Small accessories on a helicopter's nose sit on a bar that stands off a plate. This part joins the two at each end of the bar.

- Plate: 2.5 mm thick, with a 3.4 mm hole, 6 mm from its edge.
- Bar: 3 mm thick, with a 3.4 mm hole, 4.5 mm from its edge. Nothing may stand out past that edge.
- Gap between plate and bar: 12 to 15 mm, equal at all places.
- An M3 x 8 button screw enters from each side. Either must come out without loosening the other.
- Load: up to 2 N from an accessory, with vibration, outdoors.
- 600 a year.

Two screws on one axis and an equal gap call for a threaded tube. It is turned from 6061-T6 bar, and a second chucking faces the back, which fixes the length.

The length is 13.5 mm. One screw reaches 8 - 2.5 = 5.5 mm in and the other 8 - 3 = 5 mm, so 3 mm stays free between their ends and each tightens by itself. The M3 thread runs right through, so either end can face the plate. Medium thread lock keeps both screws tight in the vibration. The round tube has no flats, so soft-jawed pliers hold it while either screw is undone; otherwise it could turn along and loosen the other, even with a key in that one.

The outside is 9 mm, which comes flush with the bar's edge 4.5 mm from the hole and gives each joint the widest seat allowed. The bar's 3.4 mm holes let it shift 0.2 mm on the screws, and the tube could then stand out by as much, so the bar is pushed out toward that edge while its screws are tightened. The outer edges are broken by 0.4 mm.

The model, in FreeCAD:

```python
"""Nose spacer."""

import FreeCAD as App
import Part
from FreeCAD import Vector

LEAD_IN = 0.4
SPACER_D = 9
SPACER_L = 13.5


def tube(inside, outside, start, end, edge=0):
    """A ring about Z, with its outer edges broken."""
    length = end - start
    body = Part.makeCylinder(outside / 2, length, Vector(0, 0, start))
    if edge:
        rims = [e for e in body.Edges if isinstance(e.Curve, Part.Circle)]
        body = body.makeChamfer(edge, rims)
    bore = Part.makeCylinder(inside / 2, length + 2, Vector(0, 0, start - 1))
    return body.cut(bore)


spacer = tube(3, SPACER_D, 0, SPACER_L, LEAD_IN)

result = spacer
Part.show(result)
```
